The tower of a hospital robot stands on two of these posts, 400 a year, and staff may push it at 1,000 mm above the floor with 150 N on each. Heights are from the floor: a 4 mm thick foot lies under the post's end, on a chassis plate at 34 mm; a steel bulkhead behind it takes M8 cap screws at 140 and 225 mm, tightened from the front; and crossbars 25 mm high meet its inner side, centred at 313.5 and 967.5 mm. A back plate and an electronics plate lie against its rear and front, 25 mm apart, each held by M4 screws at 365, 730 and 925 mm.

The plates set the depth at 25 mm, so I use 25 mm square tube with a 2 mm wall, running from 38 to 980 mm, where it ends level with the upper crossbar.

The push bends it most at the upper M8 screw: 150 × (1,000 − 225) = 116 N m. There the front wall has a 14 mm hole that lets the screw's head and key in, and the rear wall a 9 mm hole. What is left of the section works at about 170 MPa, so I choose S355 and keep a factor of two. The heads clamp on the inside of the rear wall, so the tube is not crushed.

A 2 mm wall is thin for M4 threads. The six-millimetre holes at 365, 730 and 925 mm therefore go right through and take rivet nuts on both faces.

The post is sawn to length and drilled in a jig, ready to be welded to foot and crossbars.

The part in OpenSCAD (millimetres):

```openscad
// Tower upright.

$fn = 96;

FLOOR_T = 4;
GROUND = 30;  // clearance under the chassis plate
FLOOR = GROUND + FLOOR_T;
TUBE = 25;
TUBE_WALL = 2;
PLUG_T = 4;
UPRIGHT_Z = [FLOOR + PLUG_T, 980];
TOWER_BOLT_Z = [140, 225];
TOWER_SCREW_Z = [365, 730, 925];
CLEAR_M8 = 9;
ACCESS_M8 = 14;  // lets a socket or a head through the near wall of a tube
RIVET_HOLE = 6;
eps = 0.01;

// A centred square with corner radius r.
module window(size, r) {
    offset(r = r) square(size - 2 * r, center = true);
}

// Holes at the given heights, from the fore face of the tube to depth.
module holes(heights, d, depth) {
    for (z = heights)
        translate([0, -TUBE / 2 - eps, z])
            rotate([-90, 0, 0])
                cylinder(d = d, h = depth + 2 * eps);
}

// Square tube along z.
module tube(z0, z1, size = TUBE, wall = TUBE_WALL) {
    translate([0, 0, z0])
        linear_extrude(height = z1 - z0)
            difference() {
                window(size, wall + 1);
                window(size - 2 * wall, 1);
            }
}

difference() {
    tube(UPRIGHT_Z[0], UPRIGHT_Z[1]);
    holes(TOWER_BOLT_Z, ACCESS_M8, TUBE_WALL);
    holes(TOWER_BOLT_Z, CLEAR_M8, TUBE);
    holes(TOWER_SCREW_Z, RIVET_HOLE, TUBE);
}
```
